An upright freezer needs the side and back walls of its -80 °C chamber, 2,000 a year: 765 mm wide, 601 mm deep and 1,265 mm high inside, between floor and roof sheets, and wiped with 70% ethanol. From the middle of the floor, 28 mm port sleeves pass the back 320 mm left, 135 and 1,150 mm up, and a 20 mm probe tube 330 mm right, 759 mm up; 9.5 mm evaporator tube with 30 mm centreline bends is soldered outside round both rear corners. Each of four shelves puts 320 N on each side wall through rails, a plastic frame backs the front edges from 3 mm outside the walls, and five inner doors, centred from 126.5 mm up at 253 mm steps, stop on the left one by their pull tabs and hang on 2.9 mm tapping screws 8 mm outside the right wall, 68 and 106 mm from each centre.

Three walls from one sheet leave no seam in the upright corners, where ethanol and frost would collect. The sheet is 0.8 mm stainless 304L, which stands the ethanol and welds well to rails and end sheets. It is laser-cut, then bent and rolled.

The rear corners have an inside radius of 25 mm, so 25.8 mm outside. The evaporator tube's inner side bends at 30 - 4.75 = 25.25 mm, so it follows the corner closely enough for solder to fill the gap. A sharp corner would leave the tube standing off.

The front edges turn outward by 15 mm. The left one is the stop for the inner doors' pull tabs, and 12 mm of each edge lies on the frame. Twenty 2.2 mm holes in the right one take the hinge screws.

The walls reach 0.8 mm past the chamber at top and bottom, so the end sheets sit between them and are welded flush.

CAD program (FreeCAD, mm):

```python
"""Liner. Sides and back of the chamber; its flanges are the bright trim.

The origin is midway between the side walls, 632.5 mm above the chamber's floor and 9.2 mm in front of the trim;
x runs to the right, y to the back and z up. SILL, MID and the heights of the holes are measured from the ground,
555 mm below the chamber's floor.
"""

import math

import FreeCAD as App
import Part
from FreeCAD import Vector

UP = Vector(0, 0, 1)
BACK = Vector(0, 1, 0)


def mirrored(corners):
    return corners + [(-x, *rest) for x, *rest in corners[::-1]]


HEIGHT = 1525
SILL = 425
MID = SILL + HEIGHT / 2
STEP = 10
TRIM = 15
ROOM_W, ROOM_H, LINER_T = 765, 1265, 0.8
ROOM_BACK, COVE = 610, 25
WALL, TRIM_Y = ROOM_W / 2, STEP - LINER_T
PORT_D = 28
PORT_PROUD = 2
PORTS = [(-320, 1705), (-320, 690)]
PORTS_AT = [Vector(x, ROOM_BACK - PORT_PROUD, z) for x, z in PORTS]
CONDUIT_D = 20
PITCH = ROOM_H / 5
LEVELS = [MID + k * PITCH for k in range(-2, 3)]
BUTT_X = 382
BUTT_T = 1.2
BUTT_HOLES = [(8.5, -19), (8.5, 19)]
BUTTS = [z + s * 87 for z in LEVELS for s in (-1, 1)]
BUTT_SCREWS = [Vector(BUTT_X + x, TRIM_Y - BUTT_T, z + dz) for z in BUTTS for x, dz in BUTT_HOLES]
SHELF_H = 18
SHELVES = [z + (PITCH + SHELF_H) / 2 for z in LEVELS[:4]]
PROBE_X = 330
PROBE_Z = SHELVES[2] - SHELF_H / 2


def drill(shape, own, places, d, reach=8):
    """Holes under fasteners that are placed in the product, in a piece that stands at own."""
    return shape.cut([Part.makeCylinder(d / 2, 2 * reach, place - own - BACK * reach, BACK) for place in places])


def outline(corners):
    """A face from (x, y) or (x, y, corner radius); rounded corners are square, the first corner is sharp."""
    points = [Vector(c[0], c[1], 0) for c in corners]
    edges, last = [], points[0]
    for i in range(1, len(corners)):
        point = points[i]
        if len(corners[i]) == 2:
            edges.append(Part.LineSegment(last, point).toShape())
            last = point
            continue
        radius = corners[i][2]
        before = (points[i - 1] - point).normalize()
        after = (points[(i + 1) % len(points)] - point).normalize()
        start, end = point + before * radius, point + after * radius
        middle = point + (before + after) * (radius * (1 - math.sqrt(0.5)))
        edges.append(Part.LineSegment(last, start).toShape())
        edges.append(Part.Arc(start, middle, end).toShape())
        last = end
    edges.append(Part.LineSegment(last, points[0]).toShape())
    return Part.Face(Part.Wire(edges))


near = [
    (-WALL - TRIM, TRIM_Y),
    (-WALL, TRIM_Y, 2 * LINER_T),
    (-WALL, ROOM_BACK, COVE),
]
far = [
    (-WALL - TRIM, STEP),
    (-WALL - LINER_T, STEP, LINER_T),
    (-WALL - LINER_T, ROOM_BACK + LINER_T, COVE + LINER_T),
]
length = ROOM_H + 2 * TRIM
profile = outline(mirrored(near) + mirrored(far)[::-1])
profile.translate(UP * (-length / 2))
p = profile.extrude(UP * length)

notch_w, notch_h = ROOM_W + 4 * LINER_T + 0.4, 2 * (TRIM - LINER_T)
p = p.cut([
    Part.makeBox(notch_w, 2 * ROOM_BACK, notch_h, Vector(-notch_w / 2, TRIM_Y - ROOM_BACK, z - notch_h / 2))
    for z in (length / 2, -length / 2)
])

own = Vector(0, 0, MID)
p = drill(p, own, BUTT_SCREWS, 2.2)
p = drill(p, own, [Vector(PROBE_X, ROOM_BACK, PROBE_Z)], CONDUIT_D + 0.2)
p = drill(p, own, PORTS_AT, PORT_D + 0.2)

result = p
Part.show(result)
```
